This is the floor of a drive trolley that runs under a beam. Origin: the axis of the pin that ties it to a robot below, at the part's underside; x across, y along the beam. Two side plates, 300 long, stand on it from 46 to 55.5 either side. The pin's head, Ø62 with flats at x = ±24 and its top at z = 12, lies between two lugs whose outer faces are at x = ±38.7, and nods 2° on a Ø20 cross pin, 86 long, at z = -5, which must go in from +x. A Ø200 wheel turns 117 above and can drop 2.5. At x = -96, y = 127 a spring on a Ø46 foot presses down with 2.4 kN, and an M12 bolt through it needs an anchor. Make 80 a year for damp air.

The wheel leaves 117 - 100 - 2.5 = 14.5 mm for the floor's thickness. A 12.7 mm S355 plate fits with 1.8 to spare, so the base is one flat laser-cut blank, welded to the side plates and lugs and then zinc plated.

A window of 77.6 x 63.1 mm takes the lugs and the pin's head. Its length is set so that the head meets one end or the other at 2°, which limits the nod. The top 5 mm of the cross pin lies within the plate's thickness, so a slot 30 mm wide runs from x = -55.5 across the window and out through the +x edge as its way in.

On the other side the plate reaches to x = -125, 6 mm past the spring's foot. The spring stands about 40 mm outside the side plate: 2.4 kN x 40 mm on a strip 60 mm wide gives about 60 MPa. A tapped M12 hole there anchors the bolt. One corner on that side is cut 40 x 40.

CAD program (FreeCAD, mm):

```python
"""Trolley base."""

import math
import FreeCAD as App
import Part
from FreeCAD import Vector

T10 = 9.53
T13 = 12.7
ROCKER_PIN_D = 20
CHEEK_X = 46
BASE_XS = (-125, 62)
BASE_HALF_L = 158
SPRING_AT = (-96, 127)
KING_HEAD_D = 62
KING_HEAD_ZS = (-10, 12)
CROSS_PIN_Z = -5
CLEVIS_X = 26
NOD = 2


def sin(angle):
    return math.sin(math.radians(angle))


def cos(angle):
    return math.cos(math.radians(angle))


WINDOW_Y = KING_HEAD_D / 2 * cos(NOD) + (KING_HEAD_ZS[1] - CROSS_PIN_Z) * sin(NOD)  # the king pin's head stops on the ends of this window

flat = Part.Face(Part.makePolygon([
    Vector(BASE_XS[0], -BASE_HALF_L + 40, 0),
    Vector(BASE_XS[0] + 40, -BASE_HALF_L, 0),
    Vector(BASE_XS[1], -BASE_HALF_L, 0),
    Vector(BASE_XS[1], BASE_HALF_L, 0),
    Vector(BASE_XS[0], BASE_HALF_L, 0),
    Vector(BASE_XS[0], -BASE_HALF_L + 40, 0),
]))
base = flat.extrude(Vector(0, 0, T13))
corners = [e for e in base.Edges if abs(e.CenterOfMass.z - T13 / 2) < 0.01]
base = base.makeFillet(6, corners)

window_x = CLEVIS_X + T13 + 0.1
window = Part.makeBox(2 * window_x, 2 * WINDOW_Y, T13, Vector(-window_x, -WINDOW_Y, 0))
slot_w = ROCKER_PIN_D + 10
slot = Part.makeBox(2 * BASE_HALF_L, slot_w, T13, Vector(-CHEEK_X - T10, -slot_w / 2, 0))  # the cross pin's way in
spring_hole = Part.makeCylinder(12 / 2, T13, Vector(*SPRING_AT, 0))

base = base.cut(window.fuse(slot).removeSplitter()).cut(spring_hole)

result = base.removeSplitter()
Part.show(result)
```
